A luggage robot stands on four bought swivel casters. They are lower than its chassis, and this part makes up the difference.

Requirements:
- From the top of the caster's plate to the underside of the chassis floor, a 4 mm steel plate, is 28 mm.
- The caster's plate measures 77 x 67 mm, with four holes for M8 screws at 61.5 x 51.5 mm.
- The screws go in from below, and a caretaker must be able to change a caster from there with one hand tool.
- Worst load on one caster: 600 N upward, 30 mm off the swivel axis in any direction.
- Indoor floors, sometimes wet.
- Needed: 120 a year.

A shallow channel bridges the 28 mm with one cut and two folds. It is 4 mm S235, 80 mm long and 96 mm wide, with its open side up. The edges of its two walls are welded to the chassis floor, and the caster bolts under its flat base.

Since one tool from below must do, the nuts must be captive. Four 10.5 mm holes at the caster's pattern take the pilots of M8 projection weld nuts, which go in before the channel is fitted. The 24 mm of depth inside leaves room for nut and screw end. The width keeps the nuts, 15 mm across, clear of the bends.

For strength, take 600 N with its 30 mm offset. One line of screws then carries 300 + 18,000 / 51.5 = 650 N, 18.25 mm from the wall. That bends the base by 11,900 N mm. Between the holes, (80 - 21) x 4² / 6 = 157 mm³ is left, which gives 76 MPa.

The model, in FreeCAD:

```python
"""Caster stool."""

import FreeCAD as App
import Part
from FreeCAD import Vector

FLOOR_Z = 128
STOOL = (80, 96, 4)
CASTOR_H = 100  # total height, floor to plate top
CASTOR_HX = 61.5  # bolt holes apart, along the plate's length
CASTOR_HY = 51.5  # bolt holes apart, along its width
SIDES = (-1, 1)


def round_bottomed(length, width, high, z, radius):
    """Block centred on the Z axis, standing at z, with its two long bottom edges along X rounded."""
    block = Part.makeBox(length, width, high, Vector(-length / 2, -width / 2, z))
    edges = [e for e in block.Edges if e.CenterOfMass.z < z + 0.01 and abs(e.CenterOfMass.y) > 1]
    return block.makeFillet(radius, edges)


def grid(pitch, at=(0, 0)):
    return [(at[0] + i * pitch[0] / 2, at[1] + j * pitch[1] / 2) for i in SIDES for j in SIDES]


CASTER_HOLES = grid((CASTOR_HX, CASTOR_HY))

(length, width, t), high = STOOL, FLOOR_Z - CASTOR_H
stool = round_bottomed(length, width, high, 0, 2 * t)
stool = stool.cut(round_bottomed(length + 2, width - 2 * t, high, t, t))
# pilots of the weld nuts
holes = [Part.makeCylinder(10.5 / 2, t + 2, Vector(x, y, -1)) for x, y in CASTER_HOLES]
stool = stool.cut(holes)

result = stool.removeSplitter()
Part.show(result)
```
